Please design a pipette's frame and handle. Heights run from its underside on the plunger axis; the finger side is +y.

- A hand nut needs a 20 × 1 mm male thread from −10 to 0. Its end seats a shaft flange with a 14.9 mm collar.
- A volume unit drops in from above: foot 18.4 mm across at 17.5 with a 1.2 mm keyway at −y, 19.2 mm higher up. Two side barbs, 4 mm wide, latch under edges at 77.
- Inside, a 17 mm flange, 16 mm over two flats, falls from 16 and must stop at 13 under 100 N. Its 14 mm spring stands at 2.
- A 4 mm ejector rod slides at y −16.5. Its 5.5 mm spring stands at 14; its 8 mm washer stops at 36 under 100 N.
- A 7 × 18 mm window is centred at 65.5 on +y, under a wrap-round 1.4 mm grip panel.
- A 5.5 × 63 mm badge, 0.25 mm thick, is stuck upright in a recess at −y, centred at 32.5. Below it, the ejector arm has a 6.6 mm wide notch down to −3.8 for a tongue on the body.

It should hang on the index finger, at most 30 mm wide. It's wiped with ethanol. 50,000 a year.

The inside has to carry two springs, two stops and a latched unit, all fitted from above, so I mould it in PC-ABS round one long core that draws out of the top. At 50,000 a year the slides for the side features pay.

Six ribs rise from the floor. A step in them at 13 stops the flange: with its flats over two ribs, 100 N on 1.26 × 5.3 mm is 15 MPa. Their tops form a 15° cone, so the latched unit wedges itself central, and a taller key keeps it from turning. In front, a well holds the ejector spring; its rim stops the washer, and the hole below guides the rod for 14 mm.

Under the grip panel the wall is about 1.45 mm, and flats on the sides end in ledges on which the panel snaps. The nose wall is 1.8 mm, half that in the recess down its front. The hook reaches 43 mm behind the axis, so the handle hangs on the finger. Long ribs, key and well get 0.8 mm radii where they meet the wall.

The model, in CadQuery:

```python
"""Body."""

import math
import cadquery as cq

DRAFT = 0.01  # mm a mm, on long moulded faces
GATE_SUNK = 0.6
BLOW_OUT = 3
BODY_Z, FLOOR = 169, 2
GRIP_R, NOSE_Y, NOSE_RAKE, NOSE_WALL, SIDE_WALL, PANEL_WALL = 12.25, 21.5, 0.028, 1.8, 3, 1.4
HOOK_Y, HOOK_SLOPE, CROWN, ROOM_FLAT = 42, 0.1, 1.8, 5
CREST = [(-27, 70.3), (-21, 70.5), (-17, 71.5), (-14.6, 75), (-12.9, 80.5), (-10.9, 86.5), (-7.6, 92), (-2.5, 95.3), (5, 97.1), (12, 98.4), (21, 100.7), (32, 102.6), (48, 103.2)]
SEAM = [(-2.6, 77), (-1.3, 85), (2, 89.7), (8, 93.4), (15, 96), (22, 97.6)]
CATCH, CATCH_Y = 0.5, 0.2  # ledges that hold the grip panel
BADGE_W = 5.5
BADGE_L = 63
BADGE_H = 32.5
BADGE_SUNK = 0.9
TONGUE_W, TONGUE_L, TONGUE_Y = 6, 3.5, 20.2
WINDOW_W, WINDOW_L, WINDOW_H, WINDOW_Y, WINDOW_FLARE, WINDOW_RIM = 7, 18, 65.5, 7, 0.35, 1.2
SPIGOT_D = 20
SPIGOT_L = 10
SEAT_H, SEAT_CONE, SEAT_PRESS, FLOOR_HOLE = 17.5, 15, 0.04, 11
RIB_W, RIB_ANGLES, KEY_H, CORNER_R, FLOOR_R = 1.5, (0, 60, 120, 180, 235, 305), 2.5, 0.8, 0.6
DECK_H = 39
CAGE_H = 57
CYLINDER_R = 9.6
STOP_FLANGE = 1.5
BARB_W = 4
LATCH_H = 2.5
EJECT_Y = -16.5
EJECT_ROD_D = 4
WELL_FLOOR = 14
WELL_RIM = 36
CYLINDER_Z = BODY_Z + SEAT_H
RETAINER_Z = CYLINDER_Z + CAGE_H


def spin(*points, at=(0, 0)):
    """Revolves a profile of (radius, height) points about an upright axis."""
    return cq.Workplane("XZ").polyline(points).close().revolve(360, (0, 0, 0), (0, 1, 0)).translate((*at, 0))


def post(r, z0, z1, at=(0, 0)):
    """A round boss or hole with draft: radius r at z0, narrowing toward z1."""
    return spin((0, z0), (r, z0), (r - DRAFT * abs(z1 - z0), z1), (0, z1), at=at)


def block(x, y, z):
    """A box between pairs of coordinates."""
    return cq.Workplane("XY", origin=(x[0], y[0], z[0])).box(x[1] - x[0], y[1] - y[0], z[1] - z[0], centered=False)


def egg(z, half, nose, flat=0, hook=None):
    """The handle's section: flat sides and half an ellipse to the nose; behind, a half round or the hook's outline."""
    outline = cq.Workplane("XY", origin=(0, 0, z)).moveTo(-half, -flat).ellipseArc(half, nose - flat, 180, 360)
    if flat:
        outline = outline.lineTo(half, 0)
    if hook:
        side = [(half, 0), (half - 0.35, hook - 27), (half - 2.1, hook - 12), (half - 6.3, hook - 2.8)]
        points = [*side, (0, hook), *[(-x, y) for x, y in side[::-1]]]
        outline = outline.spline(points[1:], tangents=[(0, 1), (0, -1)], includeCurrent=True)
    else:
        outline = outline.threePointArc((0, half), (-half, 0))
    return outline.close().val()


def grip_r(h):
    return GRIP_R + DRAFT * h


def nose_y(h):
    return NOSE_Y + NOSE_RAKE * h


def envelope():
    return cq.Workplane(obj=cq.Solid.makeLoft([egg(h, grip_r(h), nose_y(h), hook=HOOK_Y + DRAFT * h) for h in (-6, 110)]))


def body_room(top=130):
    return cq.Workplane(obj=cq.Solid.makeLoft([egg(h, grip_r(h) - SIDE_WALL, nose_y(h) - NOSE_WALL, ROOM_FLAT) for h in (FLOOR, top)]))


def behind_seam():
    """All that lies on the grip panel's side of the seam."""
    y, z = SEAM[-1]
    return (
        cq.Workplane("YZ")
        .spline(SEAM, tangents=[(0.012, 1), (1, HOOK_SLOPE)])
        .lineTo(y + 50, z + 50 * HOOK_SLOPE)
        .lineTo(y + 50, -30)
        .lineTo(-3.9, -30)
        .close()
        .extrude(40, both=True)
    )


def catches():
    """Flats on the body's sides, which end in a ledge; the grip panel fills them."""
    sections = [
        cq.Workplane("XY", origin=(grip_r(h) - PANEL_WALL - 0.15 - CATCH, CATCH_Y - DRAFT * h - 8, h))
        .rect(4, 8, centered=False)
        .val()
        for h in (-1, 95)
    ]
    return cq.Workplane(obj=cq.Solid.makeLoft(sections)).mirror("YZ", union=True)


def badge_plane():
    """The floor of the badge's recess."""
    return cq.Plane((0, BADGE_SUNK - nose_y(BADGE_H), BADGE_H), (1, 0, 0), (0, -1, -NOSE_RAKE))


def window_outline(rim):
    return cq.Sketch().rect(WINDOW_W + 2 * rim, WINDOW_L + 2 * rim).vertices().fillet(1.5 + rim)


def window_seat(play):
    """The flared opening in which the window is glued."""
    return (
        cq.Workplane("XZ", origin=(0, WINDOW_Y, WINDOW_H))
        .placeSketch(*[window_outline(play + WINDOW_FLARE * y).moved(cq.Location((0, 0, -y))) for y in (0, 6)])
        .loft()
    )


def grip_cone(inset):
    return spin((0, -1), (grip_r(-1) - inset, -1), (grip_r(104) - inset, 104), (0, 104))


# the crowned top, from the ejector's notch to the hook's end
crest = cq.Workplane(obj=cq.Solid.makeLoft([
    cq.Workplane("YZ", origin=(x, 0, -drop))
    .spline(CREST)
    .lineTo(CREST[-1][0], -10)
    .lineTo(CREST[0][0], -10)
    .close()
    .val()
    for x, drop in ((-15, CROWN), (0, 0), (15, CROWN))
]))

back = grip_cone(PANEL_WALL + 0.15).cut(catches())  # the tube under the grip panel
rebate = behind_seam().cut(back)

# leaves the tongue under the badge
tongue = cq.Workplane("XZ", origin=(0, -TONGUE_Y, 0)).rect(TONGUE_W, 2 * TONGUE_L).extrude(5).edges("|Y").fillet(2.5)
below = block((-20, 20), (-30, 50), (-10, 0)).cut(tongue)

stop, seat, cone = SEAT_H - STOP_FLANGE - BLOW_OUT, CYLINDER_R - DRAFT * DECK_H - SEAT_PRESS, math.tan(math.radians(SEAT_CONE))

# cut from the ribs: the second stop, and the cone into which the latched retainer wedges the cylinder's foot
seats = spin(
    (0, FLOOR), (7.3, FLOOR), (7.45, stop), (8.7, stop), (8.75, SEAT_H - 0.5),
    (seat - 0.5 * cone, SEAT_H - 0.5), (seat + 0.6 * cone, SEAT_H + 0.6), (0, SEAT_H + 0.6),
).cut(block((-2, 2), (-10, -7.5), (0, SEAT_H + 1)))  # spares the key

# the hollow, less what stands in it
room = body_room()
rib = cq.Workplane("XY", origin=(0, 0, 1)).center(12, 0).rect(10, RIB_W).extrude(SEAT_H - 0.5, taper=math.degrees(DRAFT))
for angle in RIB_ANGLES:
    room = room.cut(rib.rotate((0, 0, 0), (0, 0, 1), angle))
key = (  # keys the cylinder
    cq.Workplane("XY", origin=(0, 0, 1))
    .center(0, -8.55 - 4.5 / 2)
    .rect(RIB_W, 4.5)
    .extrude(SEAT_H + KEY_H - 1, taper=math.degrees(DRAFT))
)
room = (
    room.cut(key)
    .cut(post(4.8, 1, WELL_RIM, at=(0, EJECT_Y)))  # well for the ejector spring
    # where the long ribs, the key and the well meet the wall and each other
    .edges()
    .filter(lambda e: stop < e.BoundingBox().zlen < WELL_RIM and e.Center().y < -seat)
    .fillet(CORNER_R)
    .faces("<Z")
    .edges()
    .fillet(FLOOR_R)
    .union(seats)
)

latch = RETAINER_Z - BODY_Z + LATCH_H
part = (
    envelope()
    .intersect(crest)
    .edges()
    .filter(lambda e: e.BoundingBox().zmin > 60)
    .fillet(1.1)
    .cut(rebate)
    .cut(below)
    .cut(room)
    .cut(post(3.1, WELL_RIM, WELL_FLOOR, at=(0, EJECT_Y)))
    .cut(post(EJECT_ROD_D / 2 + 0.25, 0, WELL_FLOOR, at=(0, EJECT_Y)))
    .union(spin((7.6, -SPIGOT_L), (SPIGOT_D / 2, -SPIGOT_L), (SPIGOT_D / 2, 0), (7.5, 0)))
    .cut(post(FLOOR_HOLE / 2, 0, FLOOR))
    .cut(window_seat(0.03))
    .cut(block((-1.5, 1.5), (WINDOW_Y, 15), (WINDOW_H - WINDOW_L / 2 - WINDOW_RIM - GATE_SUNK, WINDOW_H)))  # clears the window's gate
    .cut(block((-15, 15), (-BARB_W / 2 - 0.03, BARB_W / 2 + 0.03), (latch - LATCH_H - 0.5, latch)))  # latch windows
    .cut(cq.Workplane(badge_plane()).slot2D(BADGE_L + 0.4, BADGE_W + 0.4, 90).extrude(3))
)

result = part
```
